The user carries this tank to the tap and sets it back into a cleaning robot's station. It must hold 3.5 L with its lid on, and the level should be visible.

Datum: middle of the tank, z up from its underside, in mm.

- The tank stands on flat rests. Guides there leave 176 × 150 up to z 6 and open out above.
- Room higher up: 183 × 156.
- Lid: 178 × 152 with corner radius 26, seat at z 175, carrying 3 mm foam. Its skirt, 171.8 × 145.8, dips inside, and a grip well reaches z 151.
- Lid latches: a loop at the middle of each long side, with a window 16.6 wide from z 164 to 172. At z 164 the loops' inner faces are 152.5 apart. The user lifts the full tank by the lid, about 43 N in all.
- Outlet: at (−36, 52), onto a soft 22 mm seal with a 5 mm bore. A 12 mm strainer with a check valve stands over it inside; the valve holds the water back while the tank is carried.
- A float's 7 mm stem stands at (0, −50).
- Cold tap water; 300,000 a year.

I mould the tank in SAN, which is stiff and transparent, so the level shows through a tinted wall. Walls and floor are 2.8 mm.

At the rim it matches the lid's 178 × 152 mm. Half a degree of draft brings the foot to about 175 × 149 mm, which drops into the guides with 0.5 mm to spare on each side. The draft also lets the 170 mm deep core pull out. Under the lid there is room for about 4.0 L.

The rim is at z 173, so the 3 mm foam is squeezed to 2 mm. A 16 mm wide barb on each long side, flat below at z 164 and sloped above, lets the loop snap over. Each carries about 21 N of the weight and up to 42 N from the squeezed foam, which presses on 1700 mm² of rim with at most some 0.05 MPa if it is soft EPDM sponge. The barbs' tips are 154 mm apart and the loops' inner faces 152.5 mm, so each overlap is 0.75 mm: 63/(16 × 0.75) = 5.3 MPa, little for SAN, which bears about 70 MPa.

Inside, a 12.1 mm socket takes the strainer over a 6 mm outlet, and a 7.1 mm ring holds the float's stem.

CAD program (CadQuery, mm):

```python
"""Clean water tank. Its underside lies at z 329 here, which is z 0 in the brief."""

import cadquery as cq

DRAFT = 0.6
GLUE = 0.1  # play in a bonded seat
TANK_WALL = 2.8
TANK_SIZE = (178, 152)
TANK_Z = 329
TANK_RIM = 502
LATCH_Z = TANK_RIM - 9
PORT_Y = 52
PORT_X = 36
FLOAT_AT = (0, -50)


def block(w, h, r, grow=0):
    return cq.Sketch().rect(w + 2 * grow, h + 2 * grow).vertices().fillet(r + grow)


def tank_features():
    """An open tank round its own middle, with two barbs for its lid and the socket of its float."""
    wall = TANK_SIZE[1] / 2
    rim = cq.Workplane("XY", origin=(0, 0, TANK_RIM))
    floor = TANK_Z + TANK_WALL

    body = rim.placeSketch(block(*TANK_SIZE, r=26)).extrude(TANK_Z - TANK_RIM, taper=0.5)
    barb = (
        cq.Workplane("YZ")
        .polyline([(wall + dy, LATCH_Z + dz) for dy, dz in ((-1, 0), (1, 0), (1, 1), (-0.2, 7), (-1, 7))])
        .close()
        .extrude(8, both=True)
    )
    cavity = rim.placeSketch(block(*TANK_SIZE, r=26, grow=-TANK_WALL)).extrude(floor - TANK_RIM, taper=0.5)
    socket = (
        cq.Workplane("XY", origin=(*FLOAT_AT, floor))
        .circle(11 / 2)
        .circle((7 + GLUE) / 2)
        .extrude(9 - TANK_WALL)
    )
    return body.union(barb).union(barb.mirror("XZ")).cut(cavity).union(socket)


port = (
    cq.Workplane("XY", origin=(-PORT_X, PORT_Y, TANK_Z + TANK_WALL))
    .circle(16 / 2)
    .extrude(8 - TANK_WALL, taper=DRAFT)
)

tank = (
    tank_features()
    .union(port)
    .copyWorkplane(cq.Workplane("XY", origin=(-PORT_X, PORT_Y, TANK_Z + 8)))
    .pushPoints([(0, 0)])
    .cboreHole(6, 12 + GLUE, 8 - TANK_WALL)
)

result = tank
```
